- Holds the rear end of a drone's battery down and stops it sliding back. A strap and a front stop, 14 mm high, do the rest.
- Datum: deck surface, on the centreline, below the battery's rear face; y points rearward.
- Battery: 84 mm wide, 92 mm high, 2 kg, resting on 3 mm of foam. Packs vary or swell by up to 2 mm. It slides in from the front with its nose raised 4.5 degrees, to clear the stop.
- A 5 mm cross rail runs behind the battery, its axis at y 5 and 32.8 mm up. It is fixed at both ends.
- Screws come up through the 1.2 mm deck: M3 at x ±51, y -9 and 3.
- The aircraft is carried any way up, so the battery may pull with 20 N in any direction.
- 50 a year, with no later order promised.

Fifty hoops with a cross bar and a rail hole don't pay for a mould, so this is printed in PA12 powder.

The opening is 90 x 98 mm. That leaves 3 mm for foam at the sides and top, which takes up a swollen pack. The front edge flares by 1.5 mm, because the pack arrives tilted. The hoop reaches 16 mm over the pack.

Upside down, 20 N in the middle of the 3 mm roof gives 20 × 90/4 over 26 × 3²/6, about 12 MPa, which nylon bears.

Behind the pack runs a bar, 2 mm thick and 14 mm high. Alone it would bend far too much over 90 mm, but the rail lies 0.5 mm behind it and takes the push. The bar spreads that push over the pack's soft end.

The feet are 7 mm high and hold M3 inserts, since threads in nylon wear.

The part in FreeCAD (millimetres):

```python
"""Battery frame. The hoop that holds the pack's rear end down; the rear rail runs through it, behind the bar that stops the pack.

The origin is on the deck in the middle of the hoop's width, 3 mm ahead of the battery's rear face: y here is the brief's y plus 3."""

import math
import FreeCAD as App
import Part
from FreeCAD import Vector

CROSS_Y, TUBE_Z = 100, 128
INSERT_D, INSERT_L = 4, 4  # M3 inserts
TOP_T = 1.2
DECK_GAP = 30
TOP_Z = TUBE_Z + DECK_GAP / 2
DECK_Z = TOP_Z + TOP_T
RAIL_D = 5
RAIL_Z = 177
PACK_W = 84
PACK_L = 160
PACK_H = 92
PACK_Y = 15
PAD_T = 3
HOOP_Y, HOOP_W, HOOP_T, HOOP_FOOT, HOOP_FOOT_H, HOOP_MOUTH = 92, 26, 3, 7, 7, 1.5
HOOP_BAR_T, HOOP_BAR_H = 2, 14  # keeps the pack off the rail
HOOP_SCREW_X, HOOP_SCREW_SPAN = 51, 12
SIGNS = (-1, 1)
CORNERS = [(sx, sy) for sx in SIGNS for sy in SIGNS]


def near(edges, points, reach=0.05):
    """The edges along y whose centres lie at the given (x, z) points."""
    return [
        e for e in edges
        if any(math.hypot(e.CenterOfMass.x - x, e.CenterOfMass.z - z) < reach for x, z in points)
    ]


HOOP_SCREWS = [(sx * HOOP_SCREW_X, HOOP_Y + s * HOOP_SCREW_SPAN / 2) for sx, s in CORNERS]

inside, height = PACK_W + 2 * PAD_T, PACK_H + 2 * PAD_T
outside = inside + 2 * HOOP_T
foot_w = outside + 2 * HOOP_FOOT

hoop = Part.makeBox(outside, HOOP_W, height + HOOP_T, Vector(-outside / 2, -HOOP_W / 2, 0))
hoop = hoop.makeFillet(1.5, near(hoop.Edges, [(s * outside / 2, height + HOOP_T) for s in SIGNS]))
feet = Part.makeBox(foot_w, HOOP_W, HOOP_FOOT_H, Vector(-foot_w / 2, -HOOP_W / 2, 0))
hoop = hoop.fuse(feet).removeSplitter()
hoop = hoop.makeFillet(3, near(hoop.Edges, [(s * outside / 2, HOOP_FOOT_H) for s in SIGNS]))

opening = Part.makeBox(inside, 2 * HOOP_W, 2 * height, Vector(-inside / 2, -HOOP_W, -height))
opening = opening.makeFillet(3, near(opening.Edges, [(s * inside / 2, height) for s in SIGNS]))
hoop = hoop.cut(opening)

# the lead-in of its mouth
mouth = [
    e for e in hoop.Edges
    if e.BoundBox.YMax < -HOOP_W / 2 + 0.1
    and max(abs(e.BoundBox.XMin), abs(e.BoundBox.XMax)) < inside / 2 + 0.1
]
hoop = hoop.makeChamfer(HOOP_MOUTH, mouth)

bar = Part.makeBox(
    inside, HOOP_BAR_T, HOOP_BAR_H,
    Vector(-inside / 2, PACK_Y + PACK_L / 2 - HOOP_Y, RAIL_Z - DECK_Z - HOOP_BAR_H / 2),
)
hoop = hoop.fuse(bar).removeSplitter()

holes = [
    Part.makeCylinder(
        RAIL_D / 2 + 0.25, 2 * inside,
        Vector(-inside, CROSS_Y - HOOP_Y, RAIL_Z - DECK_Z), Vector(1, 0, 0),
    )
]
for x, y in HOOP_SCREWS:
    holes.append(Part.makeCylinder(INSERT_D / 2, INSERT_L + 1, Vector(x, y - HOOP_Y, 0)))
hoop = hoop.cut(holes)

result = hoop
Part.show(result)
```
